At the back of the robot's welded steel frame, each upper rail must be held above its lower beam. Take the rear shaft's axis as datum. The beam's top face is 15 mm above it. The rail tilts 6.5° to the beam, coming closer to it toward the rear. Its top plane passes 112 mm from the axis, measured square to the rail, and its rear end is 27 mm behind the axis, measured along the rail.

A sheet deck lies on the rail's top plane, and its folded lip hangs 18 mm behind the rail's end. The outer faces of beam and rail are flush. Each side carries up to 60 N from the extinguisher. Two a year.

The load is small: 60 N on about 52 mm² of tube is near 1 MPa. What matters is a good weld at both ends and a shape that doesn't rack sideways. A square tube gives flat faces for both, and 14 × 14 × 1 mm in mild steel fits the 18 mm between the rail's end and the deck's lip.

The post stands square to the deck, directly behind the rail, so the rail's end welds to its front face. Its top is a plain square cut at the height of the rail's top, where the deck rests on it.

Only the foot is mitred, at 6.5°, to sit flat on the beam. The length on the centre line is 93.0 mm. Two saw cuts make the whole piece, and the same post serves left and right.

The model, in build123d:

```python
"""Rear post. Its origin is the middle of its foot, 34 mm behind the rear shaft's axis along the rail; x runs to the rear along the rail, z up and square to the deck."""

import math
from build123d import *

DECK_SLOPE = 6.5
TUBE_R = 0.5  # inner corners of the square tubes
BEAM = (30, 1)
POST = (14, 1)
RAIL_TOP = 112
RAIL_END = 27
BEAM_TOP = BEAM[0] / 2
REAR_POST_A = RAIL_END + POST[0] / 2


def post_foot(along):
    """Where a post that stands square to the deck meets the beam."""
    return (BEAM_TOP + along * math.sin(math.radians(DECK_SLOPE))) / math.cos(math.radians(DECK_SLOPE))


def tube_section(tube):
    side, wall = tube
    with BuildSketch() as section:
        RectangleRounded(side, side, TUBE_R + wall)
        RectangleRounded(side - 2 * wall, side - 2 * wall, TUBE_R, mode=Mode.SUBTRACT)
    return section.sketch


REAR_POST_L = RAIL_TOP - post_foot(REAR_POST_A)
tube = POST
length = REAR_POST_L

with BuildPart() as post:
    extrude(Pos(0, 0, -5) * tube_section(tube), length + 5)
    split(bisect_by=Plane.XY.rotated((0, -DECK_SLOPE, 0)))

result = post.part
```
